Clamps the bearings of a ball screw and must not work loose at 4,800 rpm with frequent reversals. Measure from the outer face of the collar it presses on, toward the motor.

- Collar: 17 mm outside, 12 bore.
- Shaft thread: M12 × 1, from 1 to 11 mm. The coupling's seat begins at 11.
- The collar lies in a 23.5 mm hole in a wall whose face is at 1.9 mm at most. Beyond the wall there is a round space 46 mm across.
- A spanner can come in only square to the shaft, through windows above and at the sides.
- Thrust through the nut is 694 N plus the clamping force.
- The lock must not bruise the thread, and nothing may stand out to catch a sleeve or the coupling.

Yearly need: 1,000.

A slotted ring nut needs a hook spanner, which is awkward through a window, so this one is square, 19 mm across flats. It is C45, turned and tapped, then milled square and blackened.

It is 10 mm long and ends 1 mm before the coupling's seat. A round hub, 18 mm across and 3 long, enters the hole and bears on the collar. The square starts 1.1 mm clear of the wall, so the spanner does not rub.

An M4 set screw goes in through a corner, over a soft pad that spares the thread. The corners are turned to 24 mm across, which gives 6 mm of depth in the middle and 5.4 at the screw's rim, 2 mm to the side, where the flats begin to fall away; a 1.2 mm pad and a 4 mm screw take 5.2, so the rim lies 0.2 mm below the surface. Corners of 22.5 mm would give 5.25 mm in the middle, but 0.18 less at the rim, which would stand out by 0.13 mm. Through a flat there would be only 3.5 mm, and the screw would stick out by 1.7.

CAD program (CadQuery, mm):

```python
"""Lock nut. Square nut, M12 x 1, with a set screw in the corner on +x; its round hub bears on the collar.

z = 0 is the end toward the motor, and z runs toward the collar, whose outer face is at z = 10.
"""

import cadquery as cq

BREAK = 0.3  # edge break and lead-in
JOURNAL_D = 12
NUT_AF = 19
NUT_D = 24  # across the turned corners; keeps the set screw's whole rim below the surface
NUT_L = 10
HUB_D, HUB_L = 18, 3
SET_SCREW_Z = (NUT_L - HUB_L) / 2

nut = (
    cq.Workplane("XY")
    .circle(NUT_D / 2)
    .extrude(NUT_L - HUB_L)
    .edges("%CIRCLE")
    .chamfer(BREAK)
    .faces(">Z")
    .workplane()
    .circle(HUB_D / 2)
    .extrude(HUB_L)
    .faces(">Z")
    .edges()
    .chamfer(BREAK)
    .faces(">Z")
    .workplane()
    .hole(JOURNAL_D)
    .edges(cq.selectors.RadiusNthSelector(0))
    .chamfer(BREAK)
)

square = (
    cq.Workplane("XY")
    .rect(NUT_AF, NUT_AF)
    .extrude(NUT_L)
    .rotate((0, 0, 0), (0, 0, 1), 45)
)
set_screw = cq.Workplane("YZ", origin=(0, 0, SET_SCREW_Z)).circle(4 / 2).extrude(NUT_D)  # M4

result = nut.intersect(square).cut(set_screw)
```
